- A raised border round the U-shaped opening in a robot's front shell. It stiffens the cut edge and deepens it, so that light strips can be bonded there.
- Datum: the robot's upright axis, heights from the floor.
- Shell: 3 mm ABS. Outside, half width by depth to the front: 184 x 183 at 382 high, 155 x 146 at 562, 144 x 134 at 922. It ends at 937.
- Opening: lowest point at 426; half width 98 at 481 and 131 from 748 up.
- Light strips need an edge at least 5 mm deep.
- A visor on the shell blends out at 351 high; stay above it.
- Wiped daily with disinfectant, knocked by bags and trolleys. 200 a year.

The collar has to lie on a doubly curved shell with an even glue line, so it is formed from sheet to the shell's outside, offset by 0.1 mm for the glue. ABS on ABS bonds well and grows equally with heat.

The light strips need 5 mm of edge and the shell has 3. A 2 mm collar plus the glue line makes 5.1 mm. It also makes the free edge of the opening stiffer, where a knock would flex it most.

Its inner edge is routed to the same U as the shell's opening, so both edges form one face for the strip. Its outer edge is a wider U that starts at 362 mm, 11 mm above the visor's blend. That gives a band 64 mm high under the opening. On the upper flanks it runs back to 72 mm ahead of the axis, and it ends with the shell at 937 mm.

The model, in build123d:

```python
"""Collar."""

import functools
import math
from build123d import *

BOND = 0.1
SLOT_TOP = 292
COLUMN = [
    (202, 254, 254, 254, 2.0, 0),
    (292, 214, 214, 214, 2.0, 0),
    (382, 184, 183, 185, 2.15, 0),
    (472, 165, 160, 165, 2.45, 0),
    (562, 155, 146, 152, 2.8, 0),
    (652, 151, 139, 144, 3.1, 0),
    (742, 149, 136, 139, 3.3, 0),
    (832, 147, 135, 136, 3.4, 0),
    (922, 144, 134, 134, 3.4, 0),
    (1012, 140, 133, 133, 3.4, 0),
    (1102, 136, 132, 132, 3.4, 0),
    (1192, 132, 131, 131, 3.4, 5),
    (1282, 129, 131, 131, 3.4, 24),
    (1372, 127, 131, 131, 3.4, 66),
    (1462, 126, 131, 131, 3.4, 135),
    (1552, 126, 131, 131, 3.4, 205),
]
COLUMN_DRAFT = 1.4  # degrees for each step of fullness over a circle
FRONT_ROWS = 13  # rows that the front half uses
WAIST_Z = 937  # where shield, collar and front shell end
COLLAR_U = (362, ((400, 13), (62, 74)))
OPENING_U = (426, ((200, 14), (68, 62), (1100, 14)))
COLLAR_T, COLLAR_Y = 2, -72


def across(y):
    """The upright plane at y; it faces forward."""
    return Plane.XZ.offset(-y)


def tan(degrees):
    return math.tan(math.radians(degrees))


def keep(x=(-400, 400), y=(-400, 400), z=(0, 1600), mode=Mode.INTERSECT):
    """A box between limits: trims the piece in hand, or adds to it or cuts it by mode."""
    with Locations((min(x), min(y), min(z))):
        Box(max(x) - min(x), max(y) - min(y), max(z) - min(z), align=Align.MIN, mode=mode)


def u_outline(shape, top, inset=0, lift=0):
    bottom, arcs = shape
    with BuildSketch() as outline:
        with BuildLine():
            at, way = Vector(0, bottom + inset + lift), Vector(1, 0)
            for radius, angle in arcs:
                arc = JernArc(at, way, radius - inset, angle)
                at, way = arc @ 1, arc % 1
            corner = (at.X + way.X / way.Y * (top - at.Y), top)
            Line(at, corner)
            mirror(about=Plane.YZ)
            Line(corner, (-corner[0], top))
        make_face()
    return outline.face()


def u_prism(shape, inset=0, top=1000):
    with BuildPart() as prism:
        extrude(across(-20) * u_outline(shape, top, inset), amount=260, dir=(0, -1, 0))
    return prism.part


def column_row(row, side, steps=20):
    """Points round the front (-1) or rear (1) half of a row, running on past the parting."""
    z, half, front, rear, n, lean = row
    depth, draft = front if side < 0 else rear, tan(COLUMN_DRAFT * (n - 2))
    points = []
    for k in range(steps + 1):
        c, s = math.cos(math.pi * k / steps), abs(math.sin(math.pi * k / steps))
        r = (abs(c) ** n + s**n) ** (-1 / n)
        points.append(Vector((half - draft * depth * r * s) * r * c, side * depth * r * s - lean, z))
    return [points[0] * 2 - points[1], *points, points[-1] * 2 - points[-2]]


@functools.cache
def column(side, inset=0):
    """Half of the column as one loft, inset from the skin by an even wall."""
    rows = [column_row(row, side) for row in (COLUMN[:FRONT_ROWS] if side < 0 else COLUMN)]
    sections = []
    for j, row in enumerate(rows):
        points = []
        for k, point in enumerate(row):
            along = row[min(k + 1, len(row) - 1)] - row[max(k - 1, 0)]
            up = rows[min(j + 1, len(rows) - 1)][k] - rows[max(j - 1, 0)][k]
            normal = along.cross(up).normalized() * side
            points.append(point - Vector(normal.X, normal.Y) * (inset / (1 - normal.Z**2)))
        curve = Edge.make_spline(points, parameters=list(range(len(points))))
        sections.append(Face(Wire([curve, Edge.make_line(points[-1], points[0])])))
    with BuildPart() as body:
        loft(sections)
    return body.part


def formed(body, wall, **limits):
    """A cover as it leaves the forming tool, with its rim trimmed."""
    with BuildPart() as cover:
        add(body(0))
        add(body(wall), mode=Mode.SUBTRACT)
        keep(**limits)
    return cover.part


def collar_body(inset):
    return column(-1, inset - COLLAR_T - BOND)


with BuildPart() as collar:
    add(formed(collar_body, COLLAR_T, y=(-300, COLLAR_Y), z=(SLOT_TOP, WAIST_Z)))
    add(u_prism(COLLAR_U), mode=Mode.INTERSECT)
    add(u_prism(OPENING_U), mode=Mode.SUBTRACT)

result = collar.part
```
